Each of a pocket camera's two buttons is a 12x9.5 mm cap sliding in a 12.3x9.8 hole in the wall, and this part sits behind it to return it, hold it outward so that it can't rattle, and stop it falling inward during assembly. Measured from the cap's centre and the wall's inner face, the cap has a channel 9.5 wide running right through its short way, a central cross with arms 5 long overall that ends 0.2 inside the wall face, and a 2 mm stem that must pass on to a 1.6 N switch; along the channel the wall is free and flat for 7.5 mm either side of the centre. The cap travels 0.3 mm, the whole press must stay under 3 N, and 200,000 are needed a year.

A soft strip across the hole does all three jobs, so this is EPDM rubber sheet, 0.5 mm thick and self-adhesive, cut on a steel-rule die.

At 14.7 long it reaches 2.45 mm onto the wall at each end and stays inside the free length. At 9 wide it runs in the channel with 0.25 to spare per side. A 3 mm hole clears the stem by 0.5 all round.

The cross stretches the strip by 0.2 at rest and 0.5 when pressed. Between cross and hole edge each free length is 2.4 mm. With rubber of about 5 MPa the stiffness is 24 × 5 × 0.094/2.4³ = 0.8 N/mm. That holds the cap out with about 0.16 N and adds about 0.4 N to the click, so the press is near 2 N.

CAD program (CadQuery, mm):

```python
"""Button backing. Stuck to the wall at both ends, it keeps the cap in its hole and returns it; drawn flat, into the cap's cross."""

import cadquery as cq

PAD_R = 1
BACKING = (9, 14.7, 0.5)
BACKING_HOLE = 3

backing = (
    cq.Workplane("XY")
    .box(*BACKING, centered=(True, True, False))
    .edges("|Z")
    .fillet(PAD_R)
    .faces(">Z")
    .workplane(origin=(0, 0, 0))
    .hole(BACKING_HOLE)
)

result = backing
```
